- Posts that hold one level of a classroom robot above another, 33 mm apart from face to face. One type serves all four places.
- Both ends take M3 screws, which enter 3.0 to 4.4 mm.
- In two places the foot stands in a hexagon recess 5.2 mm across flats; in the other two it stands on a flat plate.
- Under the body: up to 50 N straight down.
- Under the display: 25 N, acting 15.5 mm to one side of the post.
- Pupils screw them in and out many times with a small spanner.
- Dry rooms. 24,000 a year.

The display is the harder case: 25 N × 15.5 mm = 388 N·mm of bending. A plastic post would wear out its threads, so I turn it from brass bar. C360 cuts fast and threads cleanly, which counts at 24,000 a year.

Hexagon bar of 5 mm across flats fits the recess with 0.2 mm to spare and gives the spanner a hold over the whole length without any milling. At the threaded end, the hexagon less a 3 mm hole has a section modulus of about 11.6 mm³, so the stress is 33 MPa, low for brass.

Each end is tapped M3 for 7 mm, in a hole drilled 9.5 mm deep. The longest screw enters 4.4 mm, so it never reaches the end of the thread. A standard tap wouldn't reach right through 33 mm, and the solid middle costs nothing. The corners are chamfered at both ends to drop into the recess.

The part in build123d (millimetres):

```python
"""Standoff."""

import math
from build123d import *

POST_H = 33  # from face to face
POST_AF = 5
POST_CHAMFER = 0.3
POST_THREAD, POST_DRILLED = 7, 9.5  # from each end, as a standard tap doesn't reach right through
M3, M3_PITCH = 3, 0.5


def outline(points, plane=Plane.XZ):
    """A closed sketch; a pair of points is an arc through the first to the second."""
    with BuildSketch(plane) as sketch:
        with BuildLine():
            here = points[0]
            for step in [*points[1:], points[0]]:
                if isinstance(step[0], tuple):
                    ThreePointArc(here, *step)
                elif step != here:
                    Line(here, step)
                here = step[1] if isinstance(step[0], tuple) else step
        make_face()
    return sketch.sketch


corner = POST_AF / math.sqrt(3)
with BuildPart() as part:
    with BuildSketch():
        RegularPolygon(corner, 6)
    extrude(amount=POST_H)
    face, c = POST_AF / 2 - 0.1, POST_CHAMFER * 2
    core = (M3 - M3_PITCH) / 2
    end = [(0, POST_DRILLED + core / math.tan(math.radians(59))), (core, POST_DRILLED), (core, POST_THREAD), (M3 / 2, POST_THREAD), (M3 / 2, 0), (face, 0), (face + c, c)]
    revolve(outline(end + [(r, POST_H - z) for r, z in end[::-1]]), Axis.Z, mode=Mode.INTERSECT)

result = part.part
```
